A toy-sized 6 V motor needs a sliding contact on each side of its commutator, 400,000 pieces a year, carrying 0.21 A in running and 0.55 A stalled at speeds up to 15,000 rpm. From the rotor's axis, the commutator's surface is at 0.9 mm, and the flat metal terminal that feeds the contact has its inner face at 3.45 mm, parallel to the direction in which the contact presses, with a strip 2.6 mm wide and 1 mm high free to fix to. The contact has to keep touching when the commutator's gaps pass, with about 0.05 N.

A carbon block would need a guide and a spring of its own, so the contact is a single leaf of phosphor bronze, 0.07 mm thick and 0.9 mm wide, clad with silver-palladium where it rubs.

Its root lies flat on the terminal for two spot welds. The leaf then turns through 90° on a 0.3 mm radius and runs past the commutator as a tangent. The arm from root to contact is 3.4 mm. Formed 5° further than it sits, it is sprung by 0.3 mm and presses with about 0.05 N. The stress is 0.05 × 3.4/(0.9 × 0.07²/6) = 230 MPa, low enough for a spring that flexes at every turn.

A slit 0.1 mm wide and 2.6 mm long makes two fingers, so that one still bears when the other bounces.

The model, in CadQuery:

```python
"""Brush. A forked leaf whose root lies on the terminal's lug; z = 0 is its front edge."""

import cadquery as cq

COMMUTATOR_D = 1.8
TERMINAL_PITCH = 7.2
TERMINAL_T = 0.3
BRUSH_T, BRUSH_W, BRUSH_BEND_R, BRUSH_REACH, BRUSH_ROOT = 0.07, 0.9, 0.3, 0.7, 1.2
FORK_W, FORK_L = 0.1, 2.6  # two fingers, so that one bears while the other bounces
BRUSH_X = (TERMINAL_PITCH - TERMINAL_T) / 2 - BRUSH_T

x, y, r = BRUSH_X, COMMUTATOR_D / 2, BRUSH_BEND_R
leaf = (
    cq.Workplane("XY")
    .moveTo(x, -BRUSH_ROOT)
    .lineTo(x + BRUSH_T, -BRUSH_ROOT)
    .lineTo(x + BRUSH_T, y - r)
    .tangentArcPoint((x - r, y + BRUSH_T), relative=False)
    .lineTo(-BRUSH_REACH, y + BRUSH_T)
    .lineTo(-BRUSH_REACH, y)
    .lineTo(x - r, y)
    .tangentArcPoint((x, y - r), relative=False)
    .close()
    .extrude(-BRUSH_W)
)
fork = cq.Workplane("XY", origin=(-BRUSH_REACH, y, -BRUSH_W / 2)).box(
    FORK_L, 4 * BRUSH_T, FORK_W, centered=(False, True, True)
)
brush = leaf.cut(fork)

result = brush
```
